An 85 kg machine column is a hollow steel section, open at the top. One part must close it and also give the crane something to lift by.

The inside of the section measures 184 × 384 mm with 12 mm corner radii, and the column's centre of gravity lies close to its middle axis. Two bought M8 eye bolts, each with 13 mm of thread and a 20 mm collar, take a two-leg sling. With legs at 45° each eye sees about 0.6 kN. The column must not tip or swing round as it hangs.

Further needs:
- nothing but the eye bolts above the column's top edge
- no way in for welding dust
- edges that are safe to touch
- 150 pieces a year

A flat plate let into the top and welded all round does both jobs. It is laser-cut from 12 mm S235. The thread sets that thickness: 12 mm gives M8 one and a half diameters of engagement, and the bolt's 13 mm end just comes through.

The outline is 181.4 × 380.6 mm with 16 mm corners. A plate of 183 × 383 mm, 0.5 mm a side smaller than the nominal opening, leaves too little for the tube's tolerance: EN 10219 lets the outside be 1.6 mm under on the 200 mm side and 2.4 mm under on the 400 mm side. The opening is then 182.4 × 381.6 mm, and that plate is 0.6 and 1.4 mm too large to go in. The outline is therefore 1 mm smaller each way than this opening, and its corners suit the largest inside radius that the standard allows.

A thick wall, or sides that bow inward, can narrow a tube further. So a batch's tubes are measured before its plates are cut, and their smallest opening goes into the program. Larger tubes get a larger plate, which keeps the weld's gap small. The plate is laid against one wall. The eye positions are offset by 1.3 mm, so they stay centred on a column of nominal size; on the undersized one they are 0.8 mm off, which the sling doesn't notice.

The eyes stand at 55 and 150 mm from the middle, on a diagonal. The sling's pull then passes over the centre of gravity, and the 320 mm between them steadies the column in both directions. The upper edge is broken 0.4 mm.

CAD program (FreeCAD, mm):

```python
"""Tail cap."""

import FreeCAD as App
import Part
from FreeCAD import Vector

EDGE_BREAK = 0.4  # on cut edges that a hand meets; small pieces are tumbled instead
COLUMN_L = 200
COLUMN_WALL = 8  # hollow section EN 10219 400 x 200 x 8
CAP_T = 12
EYE_X, EYE_Y = 55, 150
OPENING_L, OPENING_W = 182.4, 381.6  # the smallest that a batch's tubes measure; here a tube at the lower limits of EN 10219
OPENING_R = 16  # the largest inside corner that it allows
INSET_PLAY = 0.5  # a side, for the cap in the smallest tube
INSET_PLATE = (OPENING_L - 2 * INSET_PLAY, OPENING_W - 2 * INSET_PLAY, OPENING_R)
INSET_X = COLUMN_L / 2 - COLUMN_WALL - INSET_PLATE[0] / 2  # lays it against one wall of a nominal tube

TAIL_EYES = [(-EYE_X, EYE_Y), (EYE_X, -EYE_Y)]

length, width, corner_r = INSET_PLATE
cap = Part.makeBox(length, width, CAP_T, Vector(INSET_X - length / 2, -width / 2, 0))
corners = [e for e in cap.Edges if abs(e.CenterOfMass.z - CAP_T / 2) < 0.01]
cap = cap.makeFillet(corner_r, corners)
rim = [e for e in cap.Edges if e.CenterOfMass.z > CAP_T - 0.01]
cap = cap.makeChamfer(EDGE_BREAK, rim)
for x, y in TAIL_EYES:
    cap = cap.cut(Part.makeCylinder(8 / 2, CAP_T + 2, Vector(x, y, -1)))

result = cap
Part.show(result)
```
